A fan inside a cabinet should breathe only through the filter on the cabinet's door. Close the gap between the two.

All positions are from the fan's axis. The filter's frame is 140 × 140 with 24 mm corners. Facing it is a flat plate on the fan, 142 × 142 with a 115 mm opening; on that plate stand four screw bosses, 9 mm in diameter, on a 105 mm square. With the door shut, filter and plate are 7 mm apart. The door swings away from a hinge 95 mm above the axis and is held shut by a 12 N catch, 262 mm below the hinge.

The fan pulls at most 360 Pa. The air is damp, and the door is opened often to clean the filter. Quantity: 400 a year.

The gap opens and shuts with the door, so the seal must spring back and press softly. A ring of soft foam, 10 mm thick, is squeezed to 7 and so takes up an uneven door.

The catch sets the limit on force: 12 × 262 ÷ 95 = 33 N at the seal. Spread over the ring's 3,480 mm², that allows 9.5 kPa, so the foam's grade must stay below this at 30% squeeze; a sample will show it.

The outline follows the filter's frame, 140 × 140 with 24 mm corners. A band 7 mm wide leaves a 126 mm opening with 17 mm inner corners, which clears the screw bosses by about 3 mm. Foam sheet is cut in one stroke by a steel-rule die, a cheap tool at this number, and the ring is stuck to the fan's plate so that the door stays free.

CAD program (CadQuery, mm):

```python
"""Intake seal. It closes the way from the door's filter to the fan, so that the fan draws no air out of the cabinet."""

import cadquery as cq

FILTER = 140
FILTER_R = 24
INTAKE_SEAL_W = 7
INTAKE_SEAL_T = 10

opening = (
    cq.Workplane("XY")
    .rect(FILTER - 2 * INTAKE_SEAL_W, FILTER - 2 * INTAKE_SEAL_W)
    .extrude(INTAKE_SEAL_T)
    .edges("|Z")
    .fillet(FILTER_R - INTAKE_SEAL_W)
)

seal = (
    cq.Workplane("XY")
    .rect(FILTER, FILTER)
    .extrude(INTAKE_SEAL_T)
    .edges("|Z")
    .fillet(FILTER_R)
    .cut(opening)
)

result = seal
```
